Liquid poured from a glass laboratory bottle tends to run down the neck. This part sits around the rim, gives the stream a clean edge and leads the last drop back. A screw cap passes over it. All heights are from the top of the glass rim.

Requirements:
- Seat on a rim 38.6 mm across, with a 38.2 mm groove centred 2.45 mm below and a ledge 3.6 mm below.
- Pass inside cap thread crests as small as 42.45 mm across.
- Stay under the cap's ceiling, which can come down to 0.8 mm above.
- Go on by a push of the palm and come off by hand.
- Stay on through steam at 121 °C; bear 70% ethanol and dilute bleach.
- 500,000 are needed each year.

Heat decides the fit. Polypropylene takes the steam and chemicals, but between 20 and 121 °C it outgrows the glass by about 0.45 mm on this diameter. The bore is therefore 38.1 mm and the bead 37.7 mm, each 0.5 mm under its seat. The bead stretches 2.4% over the rim, helped by a ramp below it.

The free lip is 41.5 mm across and grows to 42.0 mm when fitted, inside the cap's crests. Its edge is 0.25 mm thick to cut the stream. It stands 0.4 mm above the glass, and the top slopes inward to end level with the rim, so drops can run back.

The ring is injection moulded. The tool halves meet at the bead and at the lip's top edge, so the bead needs no slides. The gate goes in a 0.3 mm pocket in the foot, away from the pouring edge, so that a stub broken off inside the pocket stays clear of the ledge.

The model, in FreeCAD:

```python
"""Pouring ring. Foot on z = 0, pouring lip upward."""

from math import radians, tan
import FreeCAD as App
import Part
from FreeCAD import Vector

DRAFT = tan(radians(0.6))
RIM_D, GROOVE_D, NECK_ROOT_D = 38.6, 38.2, 42
RING_STRETCH = 0.5  # on the diameter
RING_BORE, BEAD_D = RIM_D - RING_STRETCH, GROOVE_D - RING_STRETCH
LIP_D = NECK_ROOT_D - RING_STRETCH  # once fitted it lies within the thread's root, clear of the cap's crests
RING_H, RING_WALL, FOOT_R = 4, 0.9, 0.2
LIP_T, LIP_FLARE, LIP_RISE = 0.25, 1.1, 0.4  # the top drains from the thin edge down to the glass rim
BEAD_Z, BEAD_W, BEAD_BACK = 1, 0.3, 1  # its section
POCKET_D, POCKET_DEPTH = 1.2, 0.3  # in the foot, takes the gate's stub
RING_D, WALL_R = RING_BORE + 2 * RING_WALL, (RING_BORE + RING_WALL) / 2
RIM_Z = RING_H - LIP_RISE  # the glass rim's top, over the ring's foot

wall_h, bead_top = RING_H - LIP_T - LIP_FLARE, BEAD_Z + BEAD_W

# Lip, bore, bead with its two ramps, foot and flared wall
lip = Vector(LIP_D / 2, 0, RING_H - LIP_T)
wall_top = Vector(RING_D / 2 + wall_h * DRAFT, 0, wall_h)
wall = Part.makePolygon([
    lip,
    Vector(LIP_D / 2, 0, RING_H),
    Vector(RING_BORE / 2, 0, RIM_Z),
    Vector(RING_BORE / 2, 0, bead_top + BEAD_BACK),
    Vector(BEAD_D / 2, 0, bead_top),
    Vector(BEAD_D / 2, 0, BEAD_Z),
    Vector(GROOVE_D / 2, 0, 0),
    Vector(RING_D / 2, 0, 0),
    wall_top,
])

# The flare leaves the wall tangentially
chord = lip - wall_top
bulge = tan(chord.getAngle(Vector(DRAFT, 0, 1)) / 2) / 2
flare_mid = (wall_top + lip) * 0.5 + Vector(-chord.z, 0, chord.x) * bulge
flare = Part.Arc(wall_top, flare_mid, lip).toShape()

section = Part.Face(Part.Wire(wall.Edges + [flare]))
ring = section.revolve(Vector(0, 0, 0), Vector(0, 0, 1), 360)
foot_edges = [e for e in ring.Edges if e.CenterOfMass.z < 0.001]
ring = ring.makeFillet(FOOT_R, foot_edges)

# Gate pocket
pocket = Part.makeCone(POCKET_D / 2 + POCKET_DEPTH, POCKET_D / 2, POCKET_DEPTH, Vector(-WALL_R, 0, 0))

result = ring.cut(pocket)
Part.show(result)
```
